A screen is read through a rover's clear deck, and this part holds it against the deck's underside. Datum: the screen's centre at that underside; x right, y rearward.

- Screen: 226 x 128 x 5 mm, 190 g, face up. It is brittle and must not be squeezed hard. Its lead leaves at the rear edge.
- Deck: 6 mm thick, with 3.4 mm holes at (-119.5,-70), (119.5,-70), (-119.5,-2), (119.5,-2) and (-119.5,68). M3 screws come down through them and reach 6 mm below.
- Foam tape, 4 mm wide and 1.5 mm thick, is at hand as a cushion.
- The rover bumps and shakes. The screen is taken out now and then, so the screws must stand repeated use.
- Indoors.
- 10 a year.

This is a shallow tray with a stepped opening, needed ten times a year, so I print it in PETG on its underside with the pocket facing up.

The pocket is 227 x 129 mm and 6 mm deep. That gives the screen 0.5 mm all round and leaves 1 mm under it for the 1.5 mm foam. The foam is squeezed by a third, which stops rattling without pressing hard on the glass. The foam lies on a narrow ledge, and the middle is open to save plastic.

Outside, the frame is 253 x 158 x 12 mm, which leaves 13 mm of width at each side for the screws. Threads cut in plastic would wear, so brass inserts are melted into five 4 mm holes. The holes are 8 mm deep, so the screw ends don't touch bottom.

Most of the rear side is cut away to let the screen's lead out. A short return at the left rear corner keeps the fifth screw.

The model, in FreeCAD:

```python
"""Display frame. Holds the panel against the underside of the deck, z = 0. It is open at the rear, where the panel's lead leaves."""

import FreeCAD as App
import Part
from FreeCAD import Vector

PANEL = (226, 128, 5)
BEZEL, BEZEL_LEDGE, BEZEL_RETURN, BEZEL_END = (253, 158, 12), 4, 62, 54
BEZEL_SCREWS = [(-119.5, -70), (119.5, -70), (-119.5, -2), (119.5, -2), (-119.5, 68)]
FOAM_ROOM = 1
INSERT_D = 4
INSERT_HOLE = 8


def box_down(w, h, t):
    return Part.makeBox(w, h, t, Vector(-w / 2, -h / 2, -t))


def rounded(w, h, t, r):
    box = box_down(w, h, t)
    return box.makeFillet(r, [e for e in box.Edges if e.BoundBox.ZLength > t / 2])


w, h, t = BEZEL
frame = rounded(w, h, t, 5)
frame = frame.cut(box_down(PANEL[0] + 1, PANEL[1] + 1, PANEL[2] + FOAM_ROOM))
frame = frame.cut(rounded(PANEL[0] - 2 * BEZEL_LEDGE, PANEL[1] - 2 * BEZEL_LEDGE, t, 3))
frame = frame.cut(Part.makeBox(w, h, t, Vector(BEZEL_RETURN - w / 2, BEZEL_END, -t)))
for x, y in BEZEL_SCREWS:
    frame = frame.cut(Part.makeCylinder(INSERT_D / 2, INSERT_HOLE, Vector(x, y, -INSERT_HOLE)))

result = frame.removeSplitter()
Part.show(result)
```
